In a 200 V class motor, enamelled wire is needle-wound into the slots of a steel stack. Something has to keep the wire off the sheets' edges.

- The slot runs from 35.1 to 47.2 mm radius, is 4.8 wide inside and 8.0 wide outside, and has R0.5 corners.
- It opens to the bore through a mouth 2 mm wide, through which the needle passes.
- The stack is 23.8 long. A plastic insulator, 1 mm thick with the same slot opening, lies on each end, and the steel must be covered right into both.
- The piece must stay put while 90 turns of 0.49 mm wire are laid on each tooth; resin is poured afterwards.
- The winding runs at about 100 °C.
- 24 in a motor, 36,000 a year.

Every tenth of wall costs copper, so the liner is thin film: 0.2 mm polyester, good for 130 °C. At 36,000 a year it is cut on a steel-rule die and folded hot over a form, so that it keeps the slot's shape.

It follows the slot's outline all round, with the same rounded corners, and stops at the mouth. Its opening there is 2.2 mm, so each edge lies 0.1 back from the 2 mm mouth and the needle doesn't catch it. The two lips that are left, about 1.3 mm each, lie behind the tooth tips and hold the liner in while the wire goes on.

The length is 25.8 mm: the stack's 23.8 plus 1 mm into the insulator at each end. That covers the sheets' end edges, where wire under tension would cut through its enamel first.

The part in build123d (millimetres):

```python
"""Slot liner."""

from math import cos, radians, tan
from build123d import *

SLOTS = 24
SHEETS, LAMINATION_T = 68, 0.35
STACK = SHEETS * LAMINATION_T
SLOT_PITCH = 360 / SLOTS
TOOTH_W = 4.4
SLOT_INNER, SLOT_OUTER, SLOT_R = 35.1, 47.2, 0.5
INSULATOR_T = 1
LINER_T, LINER_TIP, LINER_L = 0.2, 1.1, STACK + 2 * INSULATOR_T  # the liners run on through both insulators


def slot_half_width(x, inset=0):
    """Half a slot's width at x along its middle line, between parallel-sided teeth."""
    half = radians(SLOT_PITCH / 2)
    return x * tan(half) - (TOOTH_W / 2 + inset) / cos(half)


def slot_room(inset=0):
    """One slot along +x without its mouth, smaller all round by inset."""
    ends = [(x, slot_half_width(x, inset)) for x in (SLOT_INNER + inset, SLOT_OUTER - inset)]
    with BuildSketch() as slot:
        Polygon(*[(x, -y) for x, y in ends], *reversed(ends), align=None)
        fillet(slot.vertices(), SLOT_R - inset)
    return slot.sketch


outside, inside = slot_room(), slot_room(LINER_T)
with BuildPart() as liner:
    with BuildSketch():
        add(outside)
        add(inside, mode=Mode.SUBTRACT)
        with Locations((SLOT_INNER, 0)):
            Rectangle(TOOTH_W, 2 * LINER_TIP, mode=Mode.SUBTRACT)
    extrude(amount=LINER_L)

result = liner.part
```
